At the back of a service robot, a hatch with charging contacts closes an opening of 180 x 110 mm, with 10 mm corners, in a 2 mm formed ABS skin. This frame stiffens the opening from inside and takes the hatch's screws. The skin is gently curved: its inner face lies 174 to 178 mm behind the robot's axis. The hatch stands on four feet, 166 mm behind that axis at (±79, ±44) mm from the opening's centre, with 4.5 mm holes. Backing onto the charging dock can press the hatch in with 100 N, and service staff undo it often. The clear opening between the feet must stay free for cables. 150 a year.

The frame has to follow a curved skin on one side and offer four level seats on the other. At 150 a year that suits sintered nylon: no mould, and the curve costs nothing.

A 2.5 mm flange laps 10 mm behind the skin all round, set 0.2 mm off it for glue. Just outside the opening, a 2.5 mm collar runs inward and stiffens the edge. It ends in four corner pads, 8 mm thick, whose faces lie at 166 mm. They fill only the corners, about 19 mm each way, so the middle stays open for the cables.

Screws cut straight into nylon would wear out with repeated opening. So the pads have 5.6 mm holes for melted-in M4 brass inserts, 6 mm long. The usual M4 insert wants about that size; in a 5 mm hole, 0.6 mm tighter, it would push up a rim of melt under the hatch's foot. If the insert's maker gives another size, that one holds. At 5.6 mm, 4.2 mm of nylon still stands round the holes. Even if one pad took all 100 N of a docking, 11 mm from its root, it would see only about 6 MPa.

The model, in build123d:

```python
"""Hatch frame. Bonded behind the skirt's rear opening; its corners hold the inserts for the hatch.

Z runs to the back from the robot's axis, and Y up from the floor; the opening's centre lies at X = 0, Y = 180."""

import functools
import math
from bisect import bisect
from itertools import accumulate
from build123d import *

def four(x, y):
    return [(x, y), (-x, y), (-x, -y), (x, -y)]


DRAFT = math.tan(math.radians(3))
BOND = 0.2
FULLNESS, BASE_FULLNESS = 2.4, 3.2
HEM = 66
WAIST = 868
SKIRT_WALL = 2
SKIRT_ROWS = [(20, 277, 470, 180, BASE_FULLNESS), (HEM, 277, 470, 180, BASE_FULLNESS), (166, 276, 455, 180, BASE_FULLNESS), (258, 270, 420, 178, 3.1),
              (381, 253, 353, 173, 2.9), (504, 229, 278, 163, 2.7), (626, 197, 206, 148, 2.5), (737, 168, 147, 129, FULLNESS),
              (798, 149, 121, 115, FULLNESS), (WAIST, 124, 95, 95, FULLNESS), (910, 109, 79, 79, FULLNESS)]
WALL = 2.5  # of printed pieces
HATCH_SIZE = (180, 110)
HATCH_Z = 180
HATCH_LAP = 10
HATCH_SCREWS = four(79, 44)
HATCH_SEAT = 166


def blend(rows, count):
    """Rows at even steps, on curves that pass through the given ones and never overshoot them."""
    steps = [math.dist(a[:-1], b[:-1]) for a, b in zip(rows, rows[1:])]
    rates = [[(v - u) / h for u, v in zip(a, b)] for a, b, h in zip(rows, rows[1:], steps)]
    slopes = [rates[0], *([2 * p * q / (p + q) if p * q > 0 else 0 for p, q in zip(a, b)] for a, b in zip(rates, rates[1:])), rates[-1]]
    out = []
    for i in range(count):
        s, k = i * sum(steps) / (count - 1), 0
        while k < len(steps) - 1 and s > steps[k]:
            s, k = s - steps[k], k + 1
        t, h = s / steps[k], steps[k]
        out.append(tuple((1 + 2 * t) * (1 - t) ** 2 * a + t * (1 - t) ** 2 * h * p + t * t * (3 - 2 * t) * b + t * t * (t - 1) * h * q
                         for a, b, p, q in zip(rows[k], rows[k + 1], slopes[k], slopes[k + 1])))
    return tuple(out)


def upright(rows):
    """Rows of a body that is symmetric about its middle, each as x and y of one edge, the same of the other, depth to the front, depth to the back, fullness."""
    return [(half, z, -half, z, *rest) for z, half, *rest in rows]


def arch(row, half, count, draft=DRAFT):
    """Points at even steps along an arch across the parting plane. Fullness 2 is an ellipse, 4 nearly square; the legs lean by the draft."""
    ax, ay, bx, by, depth, n = *row[:4], row[4 + half], row[6]
    middle, span = Vector(ax + bx, ay + by, 0) / 2, Vector(ax - bx, ay - by, 0) / 2
    lean, turns = draft * depth / span.length, [k * math.pi / 240 for k in range(241)]
    rise = [math.sin(t) ** (2 / n) if 0 < k < 240 else 0 for k, t in enumerate(turns)]
    fine = [((1 - lean * r) * span.length * math.copysign(abs(math.cos(t)) ** (2 / n), math.cos(t)), depth * r) for t, r in zip(turns, rise)]
    run = [0, *accumulate(math.dist(a, b) for a, b in zip(fine, fine[1:]))]
    points = []
    for k in range(count):
        s = run[-1] * k / (count - 1)
        i = min(bisect(run, s), len(run) - 1) - 1
        across, up = (a + (b - a) * (s - run[i]) / (run[i + 1] - run[i]) for a, b in zip(fine[i], fine[i + 1]))
        points.append(middle + span.normalized() * across + Vector(0, 0, up))
    return points


@functools.cache
def hump(rows, half, inset=0.0, below=5.0, across=19):
    """The solid under one half's arches, its skin moved in by inset. It runs on below the parting plane."""
    grid, up, wires = [arch(row, half, across) for row in rows], Vector(0, 0, 1), []
    for i, ring in enumerate(grid):
        before, after = grid[max(i - 1, 0)], grid[min(i + 1, len(grid) - 1)]
        inward = (ring[-1] - ring[0]).normalized()
        legs = [(inward * DRAFT + up).normalized(), (inward * DRAFT - up).normalized()]
        ways = [legs[0], *(b - a for a, b in zip(ring, ring[2:])), legs[1]]
        hand = math.copysign(inset, (after[0] - before[0]).cross(legs[0]).dot(inward)) * math.copysign(1, inset)
        points = [p + (b - a).cross(way).normalized() * hand for p, a, b, way in zip(ring, before, after, ways)]
        if i in (0, len(grid) - 1):
            square = inward.cross(up)
            level = sum(p.dot(square) for p in points) / across
            points = [p + square * (level - p.dot(square)) for p in points]
        step = (points[1] - points[0]).length
        curve = Edge.make_spline(points, [leg * step for leg in legs], parameters=list(range(across)), scale=False)
        toes = [p - leg * ((p.Z + below) / leg.Z) for p, leg in zip((points[0], points[-1]), legs)]
        wires.append(Wire([Edge.make_line(toes[0], points[0]), curve, Edge.make_line(points[-1], toes[1]), Edge.make_line(toes[1], toes[0])]))
    return Solid.make_loft(wires)


SKIRT = blend(upright(SKIRT_ROWS), 30)


def hatch_outline(grow=0):
    with BuildSketch() as outline:
        with Locations((0, HATCH_Z)):
            RectangleRounded(HATCH_SIZE[0] + 2 * grow, HATCH_SIZE[1] + 2 * grow, 10 + grow)
    return outline.sketch


HATCH_HOLES = [(x, HATCH_Z + z) for x, z in HATCH_SCREWS]

with BuildPart() as frame:
    extrude(Pos(0, 0, HATCH_SEAT - 8) * hatch_outline(HATCH_LAP), 50)
    add(hump(SKIRT, 1, SKIRT_WALL + BOND + WALL, 8), mode=Mode.SUBTRACT)
    extrude(Pos(0, 0, HATCH_SEAT - 8) * hatch_outline(WALL), 50)
    add(hump(SKIRT, 1, SKIRT_WALL + BOND), mode=Mode.INTERSECT)
    extrude(hatch_outline(), 320, mode=Mode.SUBTRACT)
    with BuildSketch(Plane.XY.offset(HATCH_SEAT - 8)):
        with Locations(*[(x + math.copysign(6, x), HATCH_Z + z + math.copysign(6, z)) for x, z in HATCH_SCREWS]):
            RectangleRounded(26, 26, 7)
        add(hatch_outline(1), mode=Mode.INTERSECT)
    extrude(amount=8)
    with Locations(*[(x, z, HATCH_SEAT) for x, z in HATCH_HOLES]):
        Hole(5.6 / 2)  # M4 heat-set inserts; the maker's size goes first

result = frame.part
```
